What I'm after is the toothed body of a timing pulley that we deliver on a stepper motor, 30,000 a year. Distances run outward from the motor's mounting face.

The shaft is 8 h7 and ends at 24 mm. From 4 mm on it has two flats, 90° apart, 3.5 mm from the axis. A quarter-inch XL belt, 6.35 mm wide, runs with its middle at 18 mm. At 0.42 N m the belt must pull at least 30 N, and at 1,000 rpm it must run at 1.1 m/s or more. Two separate guide flanges, 1.2 mm thick with a 19 mm bore, sit against the ends of the teeth and have to be held there for good.

The motor's pilot stands 1.5 mm high, and the machine's plate reaches out to 6 mm with a 36 mm hole. The pulley should come off with the motor in place. It may reach 27 mm.

Pull limits the pulley to 17 teeth and belt speed asks for at least 13. Fifteen gives 35 N and 1.27 m/s, with an outside diameter of 23.75 mm.

With the flanges separate, the teeth can run straight through, so the body is sawn from toothed 6061-T6 bar. Turning then makes the hub, the bore and the two flange seats. The teeth are left 8 mm wide, which gives the belt 0.8 mm each side. Their ends form the shoulders that the flanges rest on. Outside each flange a thin rim is rolled over to 19.8 mm and holds it without screws or glue.

The hub is 17 mm across, 9 mm long, and faces the motor. That puts the belt at 18 mm with the pulley starting 3.8 mm from the mounting face. Two M4 threads, 90° apart, lie 4.6 mm up the hub, 8.4 mm from the face. A key reaches them in front of the plate, and each screw meets a flat.

CAD program (build123d, mm):

```python
"""Pulley. z = 0 is the hub's end, 3.8 mm out from the motor's mounting face, and +z points away from the motor."""

import functools
import math
from build123d import *

CHAMFER = 0.3
PULLEY_TEETH = 15
BELT_PITCH = 5.08
PULLEY_D = PULLEY_TEETH * BELT_PITCH / math.pi - 0.508
BELT_GROOVE_DEEP, BELT_GROOVE_FLOOR, BELT_FLANK = 1.65, 1.32, 25
BELT_ROOT_R, BELT_TIP_R = 0.4, 0.6
PULLEY_BORE = 8
HUB_D = 17
HUB_L = 9
TEETH_W = 8
CHEEK_T = 1.2
CHEEK_SEAT_D = 19
STAKE_D, STAKE_H = 19.8, 0.6  # rims that are rolled over the flanges
SET_SCREW_D = 4
SET_SCREW_AT = 4.6
SET_SCREW_TURNS = (0, 90)  # degrees round the hub, one for each screw
ON_BASE = (Align.CENTER, Align.CENTER, Align.MIN)


def slope(angle):
    return math.tan(math.radians(angle))


def rounded(corners):
    """A flat face from corners (x, y) or (x, y, radius)."""
    points, radii = [c[:2] for c in corners], [c[2] if len(c) > 2 else 0 for c in corners]
    with BuildSketch() as face:
        with BuildLine():
            if any(radii):
                FilletPolyline(points, radius=radii, close=True)
            else:
                Polyline(points, close=True)
        make_face()
    return face.sketch


def section(corners):
    """Half a section (radius, z) for a revolve about Z."""
    with BuildSketch(Plane.XZ) as face:
        with BuildLine():
            Polyline(corners, close=True)
        make_face()
    return face.sketch


@functools.cache
def toothed_bar():
    """The section of the bar that the pulley is cut from; a tooth stands on +x."""
    floor, half = PULLEY_D / 2 - BELT_GROOVE_DEEP, BELT_GROOVE_FLOOR / 2
    wide = half + (BELT_GROOVE_DEEP + 0.2) * slope(BELT_FLANK)
    groove = rounded([(floor, -half, BELT_ROOT_R), (PULLEY_D / 2 + 0.2, -wide), (PULLEY_D / 2 + 0.2, wide), (floor, half, BELT_ROOT_R)])
    with BuildSketch() as bar:
        Circle(PULLEY_D / 2)
        with PolarLocations(0, PULLEY_TEETH, start_angle=180 / PULLEY_TEETH):
            add(groove, mode=Mode.SUBTRACT)
        fillet(bar.vertices().filter_by(lambda v: math.hypot(v.X, v.Y) > PULLEY_D / 2 - 0.01 and abs(v.Y) > 0.01), BELT_TIP_R)
    return bar.sketch


seat_d = CHEEK_SEAT_D
rim_d = STAKE_D
rim_h = STAKE_H

bore, hub, seat, rim = PULLEY_BORE / 2, HUB_D / 2, seat_d / 2, rim_d / 2
teeth_from = HUB_L + CHEEK_T
top = teeth_from + TEETH_W + CHEEK_T
half = [(bore + CHAMFER, 0), (hub - CHAMFER, 0), (hub, CHAMFER), (hub, HUB_L - rim_h), (rim, HUB_L - rim_h), (rim, HUB_L), (seat, HUB_L),
        (seat, top), (rim, top), (rim, top + rim_h), (hub, top + rim_h), (hub, top), (bore + CHAMFER, top), (bore, top - CHAMFER), (bore, CHAMFER)]
with BuildPart() as pulley:
    extrude(Pos(0, 0, teeth_from) * toothed_bar(), amount=TEETH_W, dir=(0, 0, 1))
    Hole(seat - 1)
    revolve(section(list(dict.fromkeys(half))), Axis.Z)
    with Locations([Location((0, 0, SET_SCREW_AT), (0, 0, turn)) for turn in SET_SCREW_TURNS]):
        Cylinder(SET_SCREW_D / 2, HUB_D, rotation=(0, 90, 0), align=ON_BASE, mode=Mode.SUBTRACT)

result = pulley.part
```
